We need the nut that lifts the lower stage of a camera mast. A steel Tr10×2 spindle turns in it at up to 11 turns a second and lifts with 105 N at the peak, a few dozen times a night, on grease. A keyway runs up the spindle through its thread, 5.5 mm wide at the crests; its walls lean out, so that the thread's ends can't shave the nut.

The nut sits in a plastic piston with a 21 mm bore, open at the underside, which is the datum. Two M3 screws come in through the piston from opposite sides, 10 mm up, to keep the nut from turning and from dropping out. Above it a loose spacer ring and two bearings fill the bore up to a lip. They pass the weight of both stages down onto the nut, and the ring will be cut to suit its length. A second screw, round the spindle, begins 26 mm up and turns; stay clear of it. Five a year.

Steel sliding on the nut at π × 9 × 11 = 0.31 m/s wants a bearing metal, so I turn it from phosphor bronze and tap it in the same chucking, which keeps the thread true to the outside.

It is 24 mm long, 2 mm short of the turning screw above. A full turn of thread bears on 28.3 mm², but the spindle's keyway takes a sixth of that and leaves 23.6 mm². Twelve such turns carry 105 N at 0.37 MPa, so wear will be slow.

The outside is 20.95 mm, a sliding fit in the piston. Two plain sockets, 3.1 mm across and 3 mm deep, face each other 10 mm up. The M3 screws reach into them and hold by shape, not by friction, both against turning and against dropping out. The sockets stop 2.5 mm short of the thread's 10 mm diameter, less the drill's point, so no screw can press on the spindle. The ends are flat, since the spacer stands on the upper one.

The model, in FreeCAD:

```python
"""Lower nut."""

import math
import FreeCAD as App
import Part
from FreeCAD import Vector


def sin(degrees):
    return math.sin(math.radians(degrees))


def cos(degrees):
    return math.cos(math.radians(degrees))


SLIP = 0.05
CARRIER_BEARING = (12, 21, 5)
SPINDLE_D = 10
LOWER_NUT_L = 24
NUT_SCREW_Z = 10
LOWER_SOCKET = 3
PIN_ANGLES = (90, 270)


def polar(r, angle, z=0):
    """A point at an angle from +x."""
    return Vector(r * cos(angle), r * sin(angle), z)


def section(r, length, edge):
    """The half section of a turned piece."""
    points = [
        Vector(0, 0, 0),
        Vector(r - edge, 0, 0),
        Vector(r, 0, edge),
        Vector(r, 0, length - edge),
        Vector(r - edge, 0, length),
        Vector(0, 0, length),
    ]
    return Part.Face(Part.makePolygon(points + points[:1]))


def radial(r, angle, z):
    """Mouth and direction of a hole that points at the axis."""
    return polar(r, angle, z), polar(-1, angle)


LOWER_NUT_R = CARRIER_BEARING[1] / 2


def nut_sockets(r, depth):
    sockets = []
    for a in PIN_ANGLES:
        at, along = radial(r, a, NUT_SCREW_Z)
        sockets.append(Part.makeCylinder(3.1 / 2, depth + 0.5, at - along * 0.5, along))
    return sockets


shape = section(LOWER_NUT_R - SLIP / 2, LOWER_NUT_L, edge=0.2).revolve(Vector(0, 0, 0), Vector(0, 0, 1), 360)
thread = Part.makeCylinder(SPINDLE_D / 2, LOWER_NUT_L + 1, Vector(0, 0, -0.5))
holes = [thread, *nut_sockets(LOWER_NUT_R, LOWER_SOCKET)]

for hole in holes:
    shape = shape.cut(hole)

result = shape.removeSplitter()
Part.show(result)
```
